Please design the screen that covers the upper part of a grinder's feed servo from the front and the right. Take the servo's shaft axis and the underside of its mounting plate as datum, with x right, y back and z up.

The servo hangs under the plate. It is 100 mm square and 195 mm long, and its cable socket, 26 mm across, faces right at z −137. The plate's front edge is at y −55, its rear edge at y +55 and its right edge at x +56; it is 12 mm thick, of mild steel S235. Your screen belongs to the plate and shifts with it, up to 4 mm each way in x, when the belt is tensioned.

A fixed air cylinder stands in front, its back at y −60. On the left a guide block passes at x −67. At the end of the head's travel a hood comes to x +73. The room is dry and at 20 to 23 °C. There is no load beyond a touch. Yearly need: 24.

Only two sides need covering, so one bend does it: an angle of 2 mm DC01 sheet, laser-cut, bent, and powder-coated after it is welded to the plate.

The front has the least room. The sheet's inner face lies in line with the plate's edge at y −55, which leaves 5 mm to the servo, and its outer face is 3 mm from the air cylinder. On the right the inner face is at x +56, 6 mm from the servo. The outer face keeps 15 mm from the hood, or 11 mm with the belt fully tensioned.

The front leg begins at x −55. That is 12 mm from the passing guide block, and still 8 mm with the plate shifted left.

The screen is 88 mm high and ends 36 mm above the cable socket, so the plug can be reached. Back and underside stay open: the servo goes in from below, and its warm surface is not boxed in.

The model, in CadQuery:

```python
"""Feed motor shroud.

Drawn from the grinding spindle's axis and the floor: the servo's shaft axis is at x 227, y 225, and the plate's underside at z 1811.
"""

import cadquery as cq

SHEET = 2
SADDLE_Y = (205, 280)
SADDLE_Z = (1130, 1823)
TOWER_X = 170

LEFT, RIGHT = TOWER_X + 2, 285
FRONT, BACK = 168, SADDLE_Y[1]
BOTTOM, TOP = 1723, SADDLE_Z[1] - 12
BEND = 2 * SHEET  # outside radius, with an inside radius of SHEET

result = (
    cq.Workplane("XY", origin=(0, 0, BOTTOM))
    .moveTo(LEFT, FRONT)
    .lineTo(RIGHT - BEND, FRONT)
    .tangentArcPoint((RIGHT, FRONT + BEND), relative=False)
    .lineTo(RIGHT, BACK)
    .lineTo(RIGHT - SHEET, BACK)
    .lineTo(RIGHT - SHEET, FRONT + BEND)
    .tangentArcPoint((RIGHT - BEND, FRONT + SHEET), relative=False)
    .lineTo(LEFT, FRONT + SHEET)
    .close()
    .extrude(TOP - BOTTOM)
)
```
